Needed 1,500 times a year, this gasket seals the closing plate at the rear of a servo motor against two pieces at once, a cover below and a connector block above, and bridges the seam between them. From the shaft axis, seen from the rear, the plate is 80 wide from 40 below to 24.5 above, with its lower corners cut from 26 to 40, and 89 wide from there up to 49; the cover's bore is 72. Cover and block meet 28 above the axis, from 32.5 outward on either side; the block's opening is 65 wide and reaches up to 41.5. Metal stops, 6.5 across, hold the plate 1 mm off both pieces at the screws, on an 83 circle at 34.5, 145.5, 235.5 and 304.5 degrees and at 38.75 to either side, 35 up; the outside is splashed and the metal may reach 100 °C.

Two separate pieces never end exactly flush, so the gasket must take up a small step where they meet. Soft closed-cell EPDM sponge does that: 1.5 thick, pressed to 1.0 by the stops. An adhesive back fixes it to the plate, and the two go on and come off as one.

It has the plate's own outline, so its edge serves as the guide for sticking it on. A steel-rule die cuts outline, window and holes in one stroke.

The holes are 6.8, 0.3 more than the stops, which must pass through to touch the plate. A hole for the screw alone would trap sponge under the stop and spoil both the gap and the metal contact. The window over the cover is 68, 2 inside the bore's edge. Where cover and block meet, the sponge has no holes, so the seam between them is covered over its full width.

CAD program (build123d, mm):

```python
"""Plate gasket."""

from math import cos, radians, sin
from build123d import *

FRAME = 89
BLOCK_TOP = 49
EDGE_R = 1
BLOCK_SCREW = (38.75, 35)
GASKET_T = 1.5
STOP_D, STOP_PLAY = 6.5, 0.3  # the closing plate is screwed down on a boss round each screw
COVER_SCREW_PCD, COVER_SCREW_ANGLES = 83, (34.5, 145.5, 235.5, 304.5)
PLATE_W, PLATE_STEP, PLATE_CORNER = 80, 24.5, 26
GASKET_WINDOW_D = 68


def polar(radius, angle):
    return radius * cos(radians(angle)), radius * sin(radians(angle))


COVER_SCREWS = [polar(COVER_SCREW_PCD / 2, a) for a in COVER_SCREW_ANGLES]
BLOCK_SCREWS = [(side * BLOCK_SCREW[0], BLOCK_SCREW[1]) for side in (1, -1)]


def plate_outline():
    a, w = FRAME / 2, PLATE_W / 2
    half = [(PLATE_CORNER, -w), (w, -PLATE_CORNER), (w, PLATE_STEP), (a, PLATE_STEP), (a, BLOCK_TOP)]
    with BuildSketch(mode=Mode.PRIVATE) as sketch:
        Polygon(*half, *[(-u, v) for u, v in reversed(half)], align=None)
        fillet(sketch.vertices(), EDGE_R)
    return sketch.sketch


with BuildPart() as part:
    with BuildSketch():
        add(plate_outline())
        Circle(GASKET_WINDOW_D / 2, mode=Mode.SUBTRACT)
        with Locations(COVER_SCREWS + BLOCK_SCREWS):
            Circle((STOP_D + STOP_PLAY) / 2, mode=Mode.SUBTRACT)
    extrude(amount=GASKET_T)

result = part.part
```
